Two axial piston units stand back to back on this block, which feeds both and keeps their flows, 288 l/min each at up to 343 bar, apart. From shaft axis and mid-plane, each valve plate seats at 69 mm, with 12 mm wide ports on a 104 mm circle, delivery on the near side; each casing's 166 mm mouth joins at 65 mm, where four M20 bolts, 67 mm to either side, 104 above and 92 below, share 98 kN; 52 mm needle bearings seat from 40 mm outward, with a 48 x 77 mm coupling between. The far side takes a 3 inch ISO 6162-1 inlet and the underside two 1 inch ISO 6162-2 outlets, the near side needs a closable room for a later auxiliary drive, and each regulator must feel both delivery pressures; 1,500 a year, for mineral oil at -20 to 95 °C, outdoors. Pilot oil at 39 bar comes by hose to a G1/4 port on the far side and goes on to both units' servos. A control signal passes between the regulators through the block, by a 10 mm tube in each tower top, 175 mm above the shaft axis. Each end also holds an M20 servo stop screw, 135 mm above the axis, and feeds delivery oil to its unit's swash cradle, 98 mm below the axis and 31 mm to the near side.

One block has to join a wide suction chamber, two high-pressure circuits and a spare drive room. Sand-cast ductile iron suits that: one core forms the inlet with its chamber behind both suction ports, another the drive room.

The delivery ways are cut from solid iron. Each 12 mm delivery kidney is milled 36 mm deep, with R5 at its floor because the pressure there comes and goes. A 25 mm outlet is drilled up into its lower end. Beside the drive room 10.5 mm of wall remains; as a tube of 12.5 and 23 mm radius at 34.3 MPa it sees about 63 MPa.

Spigots 4 mm high centre the casings, so the bolts needn't locate them. The M20 threads are 36 mm deep.

Two 5 mm galleries run from end to end, 33 mm beside the shaft and 102 mm above it. Each carries one unit's delivery to the other's regulator. Gun drilling keeps such long holes straight.

CAD program (CadQuery, mm):

```python
"""Valve block."""

from math import cos, radians, sin, tan
import cadquery as cq

AXIS_HEIGHT = 115
TOWER_X = 40
BLOCK_X = 65
PAD_Z = 175
PAD_Y = 67
BARREL_D = 204
TIE_BOLTS = [(y, z) for y in (-67, 67) for z in (104, -92)]
CASING_HALF = [(0, -114), (86, -112, 20), (88.5, 0), (86, 123, 18), (0, 125)]
PLATE_Y = -122
PLATE_SCREWS = [(x, z) for x in (-35, 35) for z in (-95, 95)]
EYE_AT, SADDLE_Z = (0, -64, 119), 110
STOCK = 3
DRAFT = 1.2
LEAD_IN = 1.2
LEAD_ANGLE = 30
PIN_GRIP = 0.01
PLUG_DEPTH = 10
POINT, GUN_POINT = 0.5 / tan(radians(70)), 0.3  # length of a 140 degree drill's point and of a gun drill's, in diameters
INNER_MOUTH_D = 166
SPIGOT_PLAY = 0.12
INLET_Y, INLET_D, INLET_BOLTS = 112, 76, (61.9, 106.4)  # ISO 6162-1, 3 inch
OUTLET_X, OUTLET_Y, OUTLET_Z, OUTLET_D, OUTLET_BOLTS = 37, -20, -AXIS_HEIGHT, 25, (27.8, 57.2)  # ISO 6162-2, 1 inch
NEEDLE_X = 40
NEEDLE_D = 52
PITCH_R = 52
VALVE_X = 69
KIDNEY_WIDTH = 12
BRIDGE_ARC = 20
SUCTION_ARC, DELIVERY_ARC, VALVE_PIN_Z = (BRIDGE_ARC - 90, 90 - BRIDGE_ARC), (90 + BRIDGE_ARC, 270 - BRIDGE_ARC), -67
SERVO_Z = 135
WAY_D, WAY_Y, WAY_Z = 5, 33, 102
SIGNAL_X = 53
ASSIST_Y = 51
ASSIST_Z = 88
FEED_Y = 31
FEED_Z = -98
TUBE_Y = 16
TUBE_D = 10
TUBE_DEPTH = 10
SUNK = 2.5  # a taper plug under another piece seats so far below the face
CHECKS = [(-WAY_Y, 157), (-ASSIST_Y, ASSIST_Z)]
CHECK_BORE = 4
WINDOW_RING = (72, 2)
SQUEEZED, GROOVE_WIDTH = 0.78, 1.35
UP, DOWN, OUT, IN, FAR, NEAR = (0, 0, 1), (0, 0, -1), (1, 0, 0), (-1, 0, 0), (0, 1, 0), (0, -1, 0)
M12 = (12, 1.75)
M16 = (16, 2)
M20 = (20, 2.5)
M8F = (8, 1)
G14 = (13.16, 1.337)


def facing(at, way):
    """A plane with its z along way."""
    return cq.Plane(at, (-way[1], way[0], 0) if way[0] else OUT, way)


def turned(places, way, profile):
    """Round tools from a profile of (radius, depth) points, one at each place."""
    tool = (
        cq.Workplane("XZ")
        .polyline([(0, 0), *profile])
        .close()
        .revolve(360, (0, 0, 0), (0, 1, 0))
        .val()
    )
    return cq.Workplane().newObject([tool.moved(cq.Location(facing(at, way))) for at in places])


def bored(places, way, d, depth):
    """Holes with a flat floor."""
    return turned(places, way, [(d / 2, 0), (d / 2, depth), (0, depth)])


def drilled(places, way, d, depth, point=POINT):
    return turned(places, way, [(d / 2, 0), (d / 2, depth), (0, depth + point * d)])


def gun_drilled(places, way, d, depth):
    return drilled(places, way, d, depth, GUN_POINT)


def tapped(places, way, thread, depth):
    d, pitch = thread
    core_d = round(d - pitch, 1)
    core_depth = depth + 2 * pitch
    return turned(places, way, [
        (d / 2, 0), (d / 2, depth), (core_d / 2, depth),
        (core_d / 2, core_depth), (0, core_depth + POINT * core_d),
    ])


def plugged(places, way, sunk=0):
    """The mouth of an oil way, tapped for a taper plug."""
    return tapped(places, way, M8F, PLUG_DEPTH + sunk)


def lead_in(places, way, d):
    """The chamfer that lets an O-ring into a bore."""
    mouth_d = d + 2 * LEAD_IN * tan(radians(LEAD_ANGLE))
    return turned(places, way, [(mouth_d / 2, 0), (d / 2, LEAD_IN), (0, LEAD_IN)])


def at_x(x, points):
    return [(x, y, z) for y, z in points]


def at_y(y, points):
    return [(x, y, z) for x, z in points]


def at_z(z, points):
    return [(x, y, z) for x, y in points]


def box_corners(u0, v0, u1, v1, r=0):
    return [(u0, v0, r), (u1, v0, r), (u1, v1, r), (u0, v1, r)]


def both_halves(half):
    return half + [(-u, *rest) for u, *rest in half[::-1] if u]


def outline(corners):
    """Sketches a polygon with rounded corners."""
    points = [c[:2] for c in corners]
    sketch = cq.Sketch().polygon(points + points[:1])
    for u, v, *radius in corners:
        if any(radius):
            sketch = sketch.vertices(cq.selectors.NearestToPointSelector((u, v, 0))).fillet(radius[0]).reset()
    return sketch


def drafted(corners, reach, z=0):
    """Extrudes an outline upward from the parting plane, with draft."""
    return cq.Workplane("XY", origin=(0, 0, z)).placeSketch(outline(corners)).extrude(reach, taper=DRAFT)


def drafted_both(corners, reach):
    """Extrudes an outline to both sides of the parting plane, with draft."""
    return drafted(corners, reach).mirror("XY", union=True)


def kidney(sign, floor, arc, width):
    """A slot along the pistons' circle, open to the end of the block."""
    first, last = (radians(a) for a in arc)
    middle = (first + last) / 2
    inner, outer = PITCH_R - width / 2, PITCH_R + width / 2

    def on(r, a, ahead=0):
        return r * cos(a) - ahead * sin(a), r * sin(a) + ahead * cos(a)

    return (
        cq.Workplane("YZ", origin=(sign * floor, 0, 0))
        .moveTo(*on(outer, first))
        .threePointArc(on(outer, middle), on(outer, last))
        .threePointArc(on(PITCH_R, last, width / 2), on(inner, last))
        .threePointArc(on(inner, middle), on(inner, first))
        .threePointArc(on(PITCH_R, first, -width / 2), on(outer, first))
        .close()
        .extrude(sign * 100)
    )


def cut_end(body, sign):
    """Cuts what is in each end of the valve block."""
    way = IN if sign > 0 else OUT
    joint, seat = sign * BLOCK_X, sign * VALVE_X
    checks = [(joint, sign * y, z) for y, z in CHECKS]
    # a face round a spigot on the shaft's axis
    spigot = (
        cq.Workplane("YZ", origin=(joint, 0, 0))
        .circle(BARREL_D)
        .circle((INNER_MOUTH_D - SPIGOT_PLAY) / 2)
        .extrude(sign * 20)
    )
    delivery = kidney(sign, 33, DELIVERY_ARC, KIDNEY_WIDTH).faces("<X" if sign > 0 else ">X").edges().fillet(5)
    return (
        body
        .cut(spigot)
        .cut(bored([(seat, 0, 0)], way, NEEDLE_D - 0.04, VALVE_X - NEEDLE_X))  # needle seat
        .cut(kidney(sign, 21, SUCTION_ARC, KIDNEY_WIDTH))
        .cut(delivery)
        .cut(bored([(seat, 0, VALVE_PIN_Z)], way, 6 - PIN_GRIP, 10))  # plate pin
        .cut(drilled([(joint, 0, -104)], way, 8, 8))  # spring pin
        .cut(tapped(at_x(joint, TIE_BOLTS), way, M20, 36))  # tie bolts
        .cut(tapped([(joint, 0, SERVO_Z)], way, M20, 30))  # stop screw
        .cut(drilled(checks[:1], way, CHECK_BORE, 14))  # delivery to check
        .cut(gun_drilled(checks[1:], way, CHECK_BORE, BLOCK_X + 2))  # pilot to check
        .cut(drilled([(joint, sign * ASSIST_Y, ASSIST_Z)], way, WAY_D, 14))  # delivery to compensator
        .cut(drilled([(joint, -FEED_Y, FEED_Z)], way, WAY_D, 25))  # delivery to cradle
    )


RISERS = at_z(PAD_Z, [(SIGNAL_X, -WAY_Y), (-SIGNAL_X, -ASSIST_Y), (-SIGNAL_X, WAY_Y)])
CROSSOVERS, ASSIST_PORT, RIB_PLUG_Z = [(SIGNAL_X, ASSIST_Z - 2), (-SIGNAL_X, 76)], (0, 79, ASSIST_Z), 113
TUBE_SEATS = at_z(PAD_Z, [(SIGNAL_X, TUBE_Y), (-SIGNAL_X, -TUBE_Y)])
SIGNAL_MOUTH = (BLOCK_X + 2, TUBE_Y * (BLOCK_X + 2) / SIGNAL_X, WAY_Z)
SIGNAL_REACH = cq.Vector(-SIGNAL_X, -TUBE_Y, WAY_Z) - cq.Vector(*SIGNAL_MOUTH)
SIGNAL_WAY = SIGNAL_REACH.normalized().toTuple()


def block_pattern():
    section = (
        cq.Workplane("YZ").placeSketch(outline(both_halves(CASING_HALF))).extrude(2 * BLOCK_X)
        .union(cq.Workplane("YZ").circle(BARREL_D / 2).extrude(2 * BLOCK_X))
        .union(
            cq.Workplane("YZ")
            .placeSketch(outline(both_halves([(PAD_Y + 1, 100), (PAD_Y - 1, PAD_Z + STOCK)])))
            .extrude(2 * BLOCK_X)
        )
    )
    pattern = (
        section
        .intersect(drafted_both(box_corners(TOWER_X - 4.5, -150, VALVE_X + 4, 150), 200))
        .mirror("YZ", union=True)
        .union(drafted_both(box_corners(-60, -82, 60, 82, 8), SADDLE_Z))
        .union(drafted_both(box_corners(-50, PLATE_Y - STOCK - 1, 50, 0, 3), 107))  # power take-off
        .union(drafted_both(box_corners(-58, 0, 58, INLET_Y + STOCK, 8), 68))  # inlet pad
    )
    # Rounds the corners where the inlet pad meets the casting
    pattern = pattern.edges(
        cq.selectors.BoxSelector((-58.5, 75, -68.5), (58.5, 106, 68.5), boundingbox=True)
    ).fillet(4)

    outlet_pad = drafted(box_corners(-68, OUTLET_Y - 44, 68, OUTLET_Y + 44, 8), STOCK - OUTLET_Z).mirror("XY")
    # bosses of the upper tie bolts
    bosses = (
        cq.Workplane("YZ", origin=(-TOWER_X - 5, 0, 0))
        .pushPoints(TIE_BOLTS[::2])
        .circle(12.5)
        .extrude(2 * (TOWER_X + 5))
    )
    eye_boss = turned([(*EYE_AT[:2], 100)], UP, [
        (19, 0), (18, EYE_AT[2] + STOCK - 100), (0, EYE_AT[2] + STOCK - 100),
    ])
    # rib over the take-off room
    rib = (
        cq.Workplane("XZ", origin=(0, -70, 0))
        .placeSketch(outline(both_halves([(19, 103), (6, RIB_PLUG_Z + 10, 8)])))
        .extrude(1.7 - PLATE_Y - 70)
    )
    lug = drafted(box_corners(-47, PLATE_Y + 1, -33, -100, 2), 21, z=100)  # lug at its corner
    return pattern.union(outlet_pad).union(bosses).union(eye_boss).union(rib).union(lug)


def block_cores():
    """The power take-off room, and the inlet with its chamber behind both suction kidneys, with their prints."""
    room = (
        cq.Workplane("YZ", origin=(-14, 0, 0))
        .placeSketch(outline(box_corners(-108, -80, 26, 80, 12)))
        .extrude(28)
        .faces("|X").edges().fillet(5)
    )
    window = cq.Workplane("XZ").slot2D(66, 26, 90).extrude(190)
    chamber = cq.Workplane("XY", origin=(0, PITCH_R + 4, 0)).box(108, 40, 96).edges().fillet(8)
    inlet = bored([(0, PITCH_R, 0)], FAR, INLET_D - 4, 150)
    return room.union(window).union(chamber.union(inlet))


piece = block_pattern().cut(block_cores())

# Valve seats, tower tops, and the outlet, inlet and take-off faces
piece = piece.intersect(
    cq.Workplane("XY")
    .box(2 * VALVE_X, INLET_Y - PLATE_Y, PAD_Z - OUTLET_Z, centered=False)
    .translate((-VALVE_X, PLATE_Y, OUTLET_Z))
)

piece = cut_end(piece, 1)
piece = cut_end(piece, -1)

nut_seats = (
    cq.Workplane("XY", origin=(0, 0, SADDLE_Z + 3))
    .placeSketch(outline(box_corners(-TOWER_X, -30, TOWER_X, 30, 10)))
    .extrude(100)
)
# An O-ring's groove in the take-off face
plate_ring = (
    cq.Workplane(facing((0, PLATE_Y, 0), FAR))
    .circle(WINDOW_RING[0] / 2 + GROOVE_WIDTH * WINDOW_RING[1])
    .circle(WINDOW_RING[0] / 2)
    .extrude(SQUEEZED * WINDOW_RING[1])
)

piece = (
    piece
    .cut(nut_seats)
    .cut(bored([(VALVE_X, 0, 0)], IN, NEEDLE_D - 1, 2 * VALVE_X + 4))  # coupling room
    .cut(bored([(0, INLET_Y, 0)], NEAR, INLET_D, 20))  # inlet
    .cut(tapped([(i * INLET_BOLTS[0] / 2, INLET_Y, k * INLET_BOLTS[1] / 2)
                 for i in (-1, 1) for k in (-1, 1)], NEAR, M16, 26))  # inlet bolts
    .cut(drilled([(x, OUTLET_Y, OUTLET_Z) for x in (OUTLET_X, -OUTLET_X)], UP, OUTLET_D, 71))  # outlets
    .cut(tapped([(x + i * OUTLET_BOLTS[0] / 2, OUTLET_Y + k * OUTLET_BOLTS[1] / 2, OUTLET_Z)
                 for x in (OUTLET_X, -OUTLET_X) for i in (-1, 1) for k in (-1, 1)], UP, M12, 22))  # outlet bolts
    .cut(tapped(at_y(PLATE_Y, PLATE_SCREWS), FAR, M12, 22))  # plate screws
    .cut(plate_ring)
    .cut(bored([(*EYE_AT[:2], EYE_AT[2] + 6)], DOWN, 44, 6))  # eye seat
    .cut(tapped([EYE_AT], DOWN, M12, 24))  # eye bolt
)

# Delivery ways
piece = (
    piece
    .cut(gun_drilled([(BLOCK_X, y, WAY_Z) for y in (-WAY_Y, WAY_Y)], IN, WAY_D, 2 * BLOCK_X))  # delivery galleries
    .cut(gun_drilled(RISERS[:1], DOWN, WAY_D, 137))  # front delivery tap
    .cut(gun_drilled(RISERS[1:2], DOWN, WAY_D, 158))  # rear delivery tap
    .cut(gun_drilled(RISERS[2:], DOWN, WAY_D, 102))  # crossover riser
    .cut(plugged(RISERS, DOWN, SUNK))  # tower plugs
    .cut(bored(at_y(91, CROSSOVERS), NEAR, 12, 6))  # crossover seats
    .cut(gun_drilled(at_y(85, CROSSOVERS[:1]), NEAR, WAY_D, 88 + WAY_Y))  # front crossover
    .cut(gun_drilled(at_y(85, CROSSOVERS[1:]), NEAR, WAY_D, 88 + ASSIST_Y))  # rear crossover
    .cut(plugged(at_y(85, CROSSOVERS), NEAR))  # crossover plugs
)

# Assist and signal ways
piece = (
    piece
    .cut(bored([(0, ASSIST_PORT[1] + 6, ASSIST_Z)], NEAR, 22, 6))  # assist seat
    .cut(tapped([ASSIST_PORT], NEAR, G14, 14))  # takes a hose from the pilot pump
    .cut(gun_drilled([ASSIST_PORT], NEAR, WAY_D, ASSIST_PORT[1] + ASSIST_Y + 2))  # assist cross way
    .cut(gun_drilled([SIGNAL_MOUTH], SIGNAL_WAY, WAY_D, round(SIGNAL_REACH.Length) + 3))  # signal gallery
    .cut(gun_drilled(TUBE_SEATS, DOWN, WAY_D, 76))  # signal risers
    .cut(plugged([SIGNAL_MOUTH], SIGNAL_WAY, SUNK + 3))  # signal plug
    .cut(bored(TUBE_SEATS, DOWN, TUBE_D, TUBE_DEPTH))  # tube seats
    .cut(lead_in(TUBE_SEATS, DOWN, TUBE_D))  # tube lead-ins
)

# The power take-off is an option that this pump doesn't carry: its window is blanked, and its oil ways are plugged
piece = (
    piece
    .cut(bored([(52, -98, 72)], IN, 12, 6))  # take-off oil seat
    .cut(drilled([(46, -98, 72)], IN, WAY_D, 40))  # take-off oil way
    .cut(plugged([(46, -98, 72)], IN))  # take-off plug
    .cut(plugged([(0, PLATE_Y, RIB_PLUG_Z)], FAR))  # rib plug
)

result = piece
```
